Sheets are stacked on a flat rolling deck. This part stands at its back end and stops them from sliding off.

Datum: the top of the deck's end tube, and that tube's outer face.

- The end tube is mild steel, 1,754 mm long and 127 mm high, with rounded edges of about 9.5 mm radius.
- Sheets 1,500 mm wide are laid down with their back edge about 14 mm inside the outer face. They must not touch this part as they come down.
- The stack reaches up to 60 mm above the datum.
- A fork truck may push the stack back with 2 kN, which a corner can pass on over a width of 200 mm.
- Other sheets travel overhead, so stay below 200 mm.
- People handle sheets beside it.
- One per deck, 60 a year.

Sheets come down 14 mm inside the tube's outer face, so a flat plate on that face is clear of them without any spacer. It is laser cut from 6.35 mm S235 and welded to the tube.

The plate is 120 mm high. 40 mm lies against the tube, past its rounded edge, and gives a flat seat for the weld. The other 80 mm stands above the tube's top, 20 mm higher than the fullest stack.

The worst push is 2 kN at 60 mm, from a stack's corner, and the tube's rounded edge adds 9.5 mm to its lever. Over a width of 200 mm this bends the plate to about 103 MPa, so it needs neither ribs nor a folded edge.

Its length of 1,734 mm covers a 1,500 mm sheet even when that lies off centre, and ends 10 mm inside the deck at each side. The upper corners are rounded to 6 mm for the people who work beside it.

CAD program (CadQuery, mm):

```python
"""Deck fence, drawn lying flat: x runs along the end tube from its middle, y is the height above the tube's top, and the face at z = 6.35 lies on the tube's outer face."""

import cadquery as cq

T6 = 6.35
TUBE_W = 76.2
UPPER_GAUGE = 839
UPPER_X = UPPER_GAUGE + TUBE_W / 2

result = (
    cq.Workplane("XY")
    .box(2 * (UPPER_X - 10), 120, T6, centered=(True, False, False))
    .translate((0, -40, 0))
    .edges("|Z and >Y")
    .fillet(6)
)
```
